This part takes the light from a laser fibre, turns it down and makes it parallel at the top of a welding head; 400 are built a year. The datum is where the beam meets the head's flat top, which has two M4 threads at x 27, y −12 and 16 mm. The fibre's receiver arrives along y on four M3 screws at ±12 and ±16 mm, with a 14 mm spigot, and puts the fibre's end 10 mm outside its own seat. A 45° mirror on a 20 mm barrel, its centre 16 mm inside its flange, and a 25 by 5 mm lens of 70 mm focal length go inside. Two M3 screws hold the mirror's flange, 15 mm to either side of the barrel's axis along y, and a 3 mm dowel at y −14, z −7 from that axis clocks it. A ring 9.6 mm high stands on the head's top and holds the lens up through a 1.5 mm O-ring. The part also bears a temperature probe of 4 by 10 mm and an M6 hose clip that may be pulled with 50 N.

The lens fixes the distances. I put the receiver's seat 24 mm from the beam, so the fibre's end is 34 mm from the mirror. The mirror's centre is 46 mm up and the lens seat 14, another 32. That makes 66 mm to the lens's face, and the lens's own thickness takes up most of the rest.

The bores must meet squarely, so the housing is milled from a 6061 block, 44 mm thick. The lens enters from below in a 25 mm bore, the mirror from the side and the fibre from the end.

Above the screws the side slopes back to 11 mm at the top, which saves weight and lets a key come straight down. Both screws stand to one side of the beam. With the clip 75 mm up, 50 N gives 3.75 N m; over the 8 mm to the nearest edge that is 470 N, little for two M4 screws.

The model, in OpenSCAD:

```openscad
// Collimator housing. The datum, where the beam meets the head's top, lies at (113, 6, -52).

$fn = 96;
eps = 0.01;

PITCH = [[3, 0.5], [4, 0.7], [5, 0.8], [6, 1], [8, 1.25], [10, 1.5], [12, 1.75]];
CORE = [[3, 2.5], [4, 3.3], [5, 4.2], [6, 5], [8, 6.8], [10, 8.5], [12, 10.2]];  // tap drills
CLEAR = 4.5;  // M4
SINK = 8;     // M4
LEAD_IN = 0.5;
POINT = 0.6;  // height of a drill's point, in radii

BODY_FAR = 30;
BODY_TOP = -52;
BEAM_IN = [113, 6];
FIBRE_LEVEL = -6;
OPTIC_BORE = 20;
BEAM_BORE = 14;
COLLIMATOR_BACK = 97;
MIRROR_LONG = 28;
MIRROR_THICK = 2.5;
MIRROR_HOLES = [[0, -15], [0, 15]];
MIRROR_PIN_AT = [7, 14];
MIRROR_PIN = [3, 8];  // diameter, length
MIRROR_AT = [BEAM_IN[1], FIBRE_LEVEL];  // y, z
COLLIMATOR_SIDE = [  // x, z, corner radius
    [COLLIMATOR_BACK, BODY_TOP, 0],
    [148, BODY_TOP, 0],
    [148, -22, 3],
    [108, 50, 3],
    [COLLIMATOR_BACK, 50, 2]
];
COLLIMATOR_NEAR = -14;
COLLIMATOR_LENS = -38;
COLLIMATOR_SCREWS = [[140, -6], [140, 22]];
COLLIMATOR_HEADS = BODY_TOP + 12;
FIBRE_AT = [BEAM_IN[0], FIBRE_LEVEL];  // QBH receiver, on the far side
QBH_HOLES = [for (u = [-12, 12], v = [-16, 16]) [u, v]];
LENS_D = 25;
HEAD_CLIP = [108, 23];         // the clip takes the hoses' pull
SECOND_PROBE_AT = [104, -40];  // the probe sits beside the lens

function xy(p) = [p[0], p[1]];

// The points of one corner b, between a and c, rounded by r.
function corner(a, b, c, r, steps = 24) =
    r == 0 ? [b] :
    let (
        before = (b - a) / norm(b - a),
        after = (c - b) / norm(c - b),
        turn = atan2(cross(before, after), before * after),
        start = atan2(before[1], before[0]) - 90,
        centre = b + (after - before) * r / sin(turn)
    )
    [for (k = [0 : steps])
        let (angle = start + turn * k / steps)
        centre + r * [cos(angle), sin(angle)]];

module rounded(outline) {
    n = len(outline);
    polygon([
        for (i = [0 : n - 1])
            each corner(xy(outline[(i + n - 1) % n]), xy(outline[i]),
                        xy(outline[(i + 1) % n]), outline[i][2])
    ]);
}

// Places whose z looks out of the named side.
module facing_back(p) {  // -X, p is y, z
    translate([COLLIMATOR_BACK, p[0], p[1]]) rotate([0, -90, 0]) children();
}

module facing_top(p, level = BODY_TOP) {  // -Z, p is x, y
    translate([p[0], p[1], level]) rotate([180, 0, 0]) children();
}

module facing_far(p) {  // +Y, p is x, z
    translate([p[0], BODY_FAR, p[1]]) rotate([-90, 0, 0]) children();
}

module tap(d, depth) {
    r = d / 2;
    core = lookup(d, CORE) / 2;
    end = -depth - 2 * lookup(d, PITCH);
    rotate_extrude()
        polygon([[0, eps], [0, end - POINT * core], [core, end],
                 [core, -depth], [r, -depth], [r, eps]]);
}

module drill(d, depth) {
    r = d / 2;
    rotate_extrude()
        polygon([[0, eps], [0, -depth - POINT * r], [r, -depth], [r, eps]]);
}

module ream(d, depth) {
    drill(d, depth + 1);
}

module bore(d, depth) {
    r = d / 2;
    rotate_extrude()
        polygon([[0, eps], [0, -depth], [r, -depth], [r, -LEAD_IN],
                 [r + LEAD_IN, 0], [r + LEAD_IN, eps]]);
}

module body() {
    translate([0, BODY_FAR, 0])
        rotate([90, 0, 0])
            linear_extrude(BODY_FAR - COLLIMATOR_NEAR)
                rounded(COLLIMATOR_SIDE);
}

module mirror_seat() {
    facing_back(MIRROR_AT) bore(OPTIC_BORE, MIRROR_LONG + 0.5);
    for (p = MIRROR_HOLES)
        facing_back(MIRROR_AT - [p[1], p[0]]) tap(3, 6.5);
    facing_back(MIRROR_AT - [MIRROR_PIN_AT[1], MIRROR_PIN_AT[0]])
        ream(MIRROR_PIN[0], MIRROR_PIN[1] - MIRROR_THICK);
}

module beam_path() {
    facing_top(BEAM_IN) bore(LENS_D, COLLIMATOR_LENS - BODY_TOP);
    facing_top(BEAM_IN, COLLIMATOR_LENS)
        drill(BEAM_BORE, FIBRE_LEVEL - COLLIMATOR_LENS - 4);
}

module screws() {
    for (p = COLLIMATOR_SCREWS) {
        facing_top(p) drill(CLEAR, 14);
        translate([p[0], p[1], COLLIMATOR_HEADS]) cylinder(d = SINK, h = 44);
        // they blunt the counterbores' lips
        hull()
            for (z = [-16, -6])
                translate([p[0] + 2.5, p[1], z])
                    rotate([0, 90, 0]) cylinder(d = SINK, h = 5.5);
    }
}

module far_side() {
    facing_far(FIBRE_AT) bore(BEAM_BORE, 19);
    for (p = QBH_HOLES)
        facing_far(FIBRE_AT + p) tap(3, 7);
    facing_far(HEAD_CLIP) tap(6, 10);
    facing_far(SECOND_PROBE_AT) drill(4, 10);
}

difference() {
    body();
    mirror_seat();
    beam_path();
    screws();
    far_side();
}
```
